- Ends the steering travel of a scrubber's front fork at 93°, one stop for each side.
- Datum: the steering axis, and the underside of the 4 mm steel pan above the fork.
- What arrives: a steel finger on the fork, 12 mm wide, 28 to 36 mm below the pan, reaching 68 mm from the axis. At full lock its leading face is 9.4 mm ahead of the axis, measured 65 mm out to the side.
- Load: 3.2 kN forward, when a driver forces the handwheel.
- Neighbours: a bearing flange of 54 mm radius, down to 8 mm below the pan; a chassis beam whose inner face is 72 mm to the side; the fork's top, 36 mm below the pan, which sweeps past underneath.
- Splashes of dirty water.
- 300 a year.

The finger pushes forward about 31 mm below a thin pan, so the stop has to turn that push into a long, gentle grip on the sheet. A gusset does this: 34 mm high at the struck edge and 60 mm long where it is welded to the pan.

At the weld the moment is 3,200 × 31 = 99 N m, and 8 × 60²/6 = 4,800 mm³ gives 21 MPa. A short block would load the pan far more.

The plate is 8 mm S235 and stands 57 to 65 mm from the axis. This leaves 3 mm or more to the bearing flange and 7 mm to the beam. Its foot ends 2 mm above the fork and overlaps the finger's height by 6 mm. A laser-cut profile needs no machining, and it is powder coated with the chassis.

The model, in CadQuery:

```python
"""Lock stop.

x points to the rear from the struck edge, which stands 9.4 ahead of the steering axis.
y points to the driver's right from the plate's left face, which is 65 left of the axis on the left stop and 57 right of it on the right one.
z is the height over the ground; the pan's underside is at 280.
"""

import cadquery as cq

FLOOR, PLATE = 284, 4  # top of the chassis pan, and its thickness
PAN_LOW = FLOOR - PLATE
FORK_TOP = 244
FORK_THICK = 8

low = FORK_TOP + 2
result = (
    cq.Workplane("XZ")
    .polyline([(0, PAN_LOW), (0, low), (-16, low), (-60, PAN_LOW - 8), (-60, PAN_LOW)])
    .close()
    .extrude(-FORK_THICK)
    .edges(cq.selectors.NearestToPointSelector((-16, FORK_THICK / 2, low)))
    .fillet(6)
    .edges(cq.selectors.NearestToPointSelector((-60, FORK_THICK / 2, PAN_LOW - 8)))
    .fillet(3)
)
```
